When a robot's sprung wheel hits the edge of a floor mat at speed, something has to end the wheel arm's upward travel without a metal knock. The arm's tail slides up a fixed 10 mm rod, inside a coil spring with a 17 mm bore. At rest the tail lies 57.5 mm below a fixed washer at the rod's top.

It should move freely for 13 to 14 mm. The worst blow, estimated at 2.1 kN, must then be stopped within another 5 mm. The tail has a 14 mm hole round the rod. The arm swings on a pivot 255 mm ahead of the rod, so after 13.5 mm the tail is tilted by 3° and the top of its hole lies 1 mm forward of the rod's axis. The part has to stay up against the washer by itself and must not jam the spring. Two go in each robot, so 2,000 a year.

A plain sleeve on the rod fits inside the spring and needs no bracket. Its length follows from the travel: 57.5 less 13.5 is 44 mm. The bore is 9.6 mm, so it grips the 10 mm rod and stays up.

The section is 129 mm² at 16 mm outside, so 2.1 kN is 16 MPa. Ordinary soft rubber would crush at that. Polyurethane of 60 Shore D, at roughly 170 MPa stiffness, shortens by about 4.2 mm. It then swells to about 16.8 mm, still just inside the spring. Cutting it from tube needs no mould.

The weak spot is the end. The tail's hole is 14 mm, so the sleeve meets it on a rim only about 1 mm wide on average, some 47 mm² and 45 MPa. The load isn't even either: with the hole 1 mm off centre, the rim runs from nothing at the front to 2 mm at the back, where the tilted tail touches first. By the full 2.1 kN the tail has risen another 4.2 mm. It is then tilted by 4° with its hole 1.7 mm off centre, and the front of the sleeve has no rim under it at all. Whether the end creeps into the hole has to be tested, with the tail at that tilt and offset.

CAD program (CadQuery, mm):

```python
"""Bump sleeve."""

import cadquery as cq

SLEEVE_BORE = 9.6
BUMP_D = 16
BUMP_L = 44

bore = SLEEVE_BORE
d = BUMP_D
length = BUMP_L

result = cq.Workplane("XY").circle(d / 2).circle(bore / 2).extrude(length)
```
